- Ties two pneumatic rods together and ends their stroke by striking a cylinder block.
- Datum: midway between the rods, on the plate's front face; x runs toward the block, z up.
- Rods: 8 mm, at y ±13.5, z 0. At mid setting their front ends, tapered over 0.8 mm, stand 1.4 mm out of the plate's front face. Each must be set 3.3 mm either way along x and then held, unmarked, against 352 N. Access is from above only.
- Block: flat face, 56 mm wide, from z -16.5 to 11.5, with 7.4 mm screw holes at y ±23.5, z ±12. Nothing may stand above z 19. Round each rod a wiper lip stands 0.5 mm proud of it, within 11.5 mm diameter.
- The strike takes up to 705 N and must keep the plate square to the rods.
- An M4 screw at y -6.5, z 15 serves as a switch flag, adjustable along x.
- An optional M12 x 1 shock absorber goes at y 0, z 0.
- Thickness: 12 mm at most. Light dust. 200 plates a year.

Squareness comes from contact far out. A relief 42 mm wide and 0.8 mm deep leaves a 7 mm land at each side and clears the wiper lips by 0.3 mm.

The rods need a clamp that works from above and leaves no mark. An M8 thread over each seat takes a set screw, and the 6.8 mm core hole below it guides a soft pad onto the rod. At 8 Nm the screw gives about 5 kN, and two faces at a friction of 0.12 grip with 1.2 kN. The seat carries 5,000 / (8 x 9.1) = 69 MPa while the rod passes right through. A rod set 3.3 mm in ends 1.9 mm inside the plate, and its taper takes 0.8 mm more. The 6.7 mm of seat left carry 5,000 / (8 x 6.7) = 93 MPa on average, and about 194 MPa at their front edge, as the screw presses 1.2 mm in front of their middle. 6061-T6 yields at about 275 MPa, so the seat holds.

The plate is 10.5 mm thick, or 9.7 mm behind the relief. That leaves 0.85 mm beside the M8 threads, the thinnest place.

It is milled from 6061-T6 flat bar and anodised. Both rod seats are fine bored in one set-up, after the holes that cross them, so their spacing is true and no burr stays inside.

The part in FreeCAD (millimetres):

```python
"""Stop plate."""

import FreeCAD as App
import Part
from FreeCAD import Vector

WIDTH = 56
HEIGHT = 35.5
AXIS_Z = 16.5
TOP = HEIGHT - AXIS_Z
ROD_PITCH = 27
ROD_YS = (-ROD_PITCH / 2, ROD_PITCH / 2)
EDGE = 0.3
COARSE = {2.5: 0.45, 3: 0.5, 4: 0.7, 5: 0.8, 8: 1.25}  # ISO 261 pitches
ROD_D = 8
PLATE_T, PLATE_H = 10.5, 31.5
RELIEF_W, RELIEF_DEPTH = 42, 0.8
PLATE_WEB = PLATE_T - RELIEF_DEPTH
DAMPER_M = 12
DAMPER_LEAD = 0.6
FLAG_Y, FLAG_Z = -6.5, 15
FLAG_M = 4
SPARE_M = 3
LOCK_M, LOCK_X, LOCK_LEAD = 8, PLATE_WEB / 2, 0.2
LOCK_THREAD_L = 14
FRONT = Vector(-1, 0, 0)
REAR = Vector(1, 0, 0)
UP = Vector(0, 0, 1)


def core_d(m):
    """Tap drill of a coarse thread."""
    return round(m - COARSE[m], 2 if m < 3 else 1)


def lead_in(point, way, d, lead=EDGE):
    """45 degree cone that chamfers a hole in a face that looks that way."""
    return Part.makeCone(d / 2 + lead, d / 2, lead, point, -way)


def chamfered_hole(part, point, way, d, depth, lead=EDGE):
    part = part.cut(Part.makeCylinder(d / 2, depth, point, -way))
    return part.cut(lead_in(point, way, d, lead))


def block_section(height):
    """Outline of the plate, with its top at z 19."""
    y, low = WIDTH / 2, TOP - height
    points = [
        Vector(0, -y + EDGE, low),
        Vector(0, y - EDGE, low),
        Vector(0, y, low + EDGE),
        Vector(0, y, TOP - EDGE),
        Vector(0, y - EDGE, TOP),
        Vector(0, -y + EDGE, TOP),
        Vector(0, -y, TOP - EDGE),
        Vector(0, -y, low + EDGE),
    ]
    return Part.Face(Part.makePolygon(points + points[:1]))


plate = block_section(PLATE_H).extrude(Vector(PLATE_T, 0, 0))
end_edges = [e for e in plate.Edges if abs(e.CenterOfMass.x - PLATE_T / 2) > PLATE_T / 4]
plate = plate.makeChamfer(EDGE, end_edges)

# The relief clears the wipers and leaves two lands that stop on the cylinder block
plate = plate.cut(
    Part.makeBox(RELIEF_DEPTH, RELIEF_W, 2 * HEIGHT, Vector(PLATE_WEB, -RELIEF_W / 2, -HEIGHT))
)

# Rod seats
for y in ROD_YS:
    plate = chamfered_hole(plate, Vector(0, y, 0), FRONT, ROD_D, PLATE_T)
    plate = plate.cut(lead_in(Vector(PLATE_WEB, y, 0), REAR, ROD_D))

# Threads for the shock absorber and the adjusting screw, and a smaller spare one
plate = chamfered_hole(plate, Vector(0, 0, 0), FRONT, DAMPER_M, PLATE_T, DAMPER_LEAD)
plate = chamfered_hole(plate, Vector(0, FLAG_Y, FLAG_Z), FRONT, FLAG_M, PLATE_T)
plate = chamfered_hole(plate, Vector(0, -FLAG_Y, FLAG_Z), FRONT, SPARE_M, PLATE_T)

# Threads for the lock screws; the core holes guide the pads
for y in ROD_YS:
    point = Vector(LOCK_X, y, TOP)
    plate = plate.cut(Part.makeCylinder(core_d(LOCK_M) / 2, TOP, point, -UP))
    plate = chamfered_hole(plate, point, UP, LOCK_M, LOCK_THREAD_L, LOCK_LEAD)

result = plate.removeSplitter()
Part.show(result)
```
